A hydraulic cylinder shifts the forks of our truck sideways. I'm after the fixed lug that holds its barrel end, 200 a year.

Take the pin's axis as datum; the pin is 25 mm across and points along the truck. The carriage's upper bar, 40 mm thick, has its underside 82 mm above the axis. A flat 30 mm wide and 10 mm thick is welded under it too, straight above the pin, and ends 30 mm short of the bar's fork-side face. The cylinder's swivel bearing, 25 mm wide, seats against the lug's fork-side face, which must be flush with the bar's fork-side face. The cylinder pushes sideways with up to 35.3 kN and pulls with up to 26.5 kN.

The lug has a second job. A catch on the fork frame, 100 mm wide, passes underneath with its top 72 mm below the axis, and moves 50 mm either way. The lug must stop it from rising more than a few millimetres, wherever it is. Sensor cables swing on the cylinder's side, so stay within 40 mm of the axis there.

The cylinder's force acts 82 mm below the bar, so the lug is a short cantilever and wants its width at the top. It is 62 mm wide at the pin's axis and spreads to 100 mm at the root, all on the side away from the cables. Stress at the root is 35,300 × 82 / (25 × 100² / 6) = 69 MPa.

The bearing's middle is 25 mm from the lug's own middle, which twists it as well. With 25 mm plate that adds roughly 80 MPa of shear just above the hole. Both are moderate for S355. The pin presses on the hole with 35,300 / (25 × 25) = 56 MPa on average, but it overhangs, which adds 6 × 35,300 × 25 / (25 × 25²) = 339 MPa at the fork-side edge. That makes 395 MPa, over the plate's yield of 345 MPa, so the edge beds in a little at full force. Then 15.45 mm of the hole's length pushes one way and 9.55 mm the other, at 35,300 / (25 × (15.45 − 9.55)) = 239 MPa, and the hole holds.

Below the pin the lug runs on to 70 mm under the axis, 2 mm above the catch. Its 50 mm width still covers 25 mm of the catch at either end of the shift. It is cut from plate, with the pin's hole drilled and reamed in a jig, and welded under the bar.

With square top edges, the flush face would leave no ledge for a fillet, and the flat under the bar only 5 mm at the other face. So both long edges of the top have a 10 mm bevel at 45°, filled with weld and ground flush on the fork side. The lug must be welded on before the flat, which would keep the torch from the bevel behind it. That joins 20 of the 25 mm, and the stress at the root becomes 69 × 25 / 20 = 86 MPa.

CAD program (OpenSCAD, mm):

```openscad
// Shifter barrel lug. It hangs from the upper bar, and ends just over the keeper, the catch on the fork frame, so that the frame can't lift off.

$fn = 96;
eps = 0.01;

CARRIAGE_TOP = 500;
BAR_H = 100;
UPPER_BAR_H = 150;
UPPER_BAR_Z = CARRIAGE_TOP - UPPER_BAR_H;
FORK_BARS_Z = [86, 493];
KEEPER = [90, 50, 10, 100];
SHIFTER_PIN = 25;
SHIFTER_Z = 268;
SHIFTER_LUG = [50, 25, 100];
SHIFTER_LUG_BEVEL = 10;  // on both long top edges, filled with weld; the fork side is ground flush

width = SHIFTER_LUG[0];
thickness = SHIFTER_LUG[1];
root = SHIFTER_LUG[2];
top = UPPER_BAR_Z - SHIFTER_Z;
foot = FORK_BARS_Z[0] + BAR_H + KEEPER[2] + 2 - SHIFTER_Z;

// A bar along x, turned on edge, that bevels the long top edge at y.
module bevel(y) {
    side = SHIFTER_LUG_BEVEL * sqrt(2);
    translate([(width - root) / 2, y, top])
        rotate([45, 0, 0])
            cube([root + 2 * eps, side, side], center = true);
}

// The lug's fork-side face is at y = 0.
difference() {
    rotate([90, 0, 0])
        linear_extrude(thickness)
            polygon([
                [width / 2, foot],
                [width / 2, top],
                [width / 2 - root, top],
                [-width / 2, -width / 2],
                [-width / 2, foot]
            ]);

    for (y = [-thickness, 0])
        bevel(y);

    translate([0, eps, 0])
        rotate([90, 0, 0])
            cylinder(d = SHIFTER_PIN, h = thickness + 2 * eps);
}
```
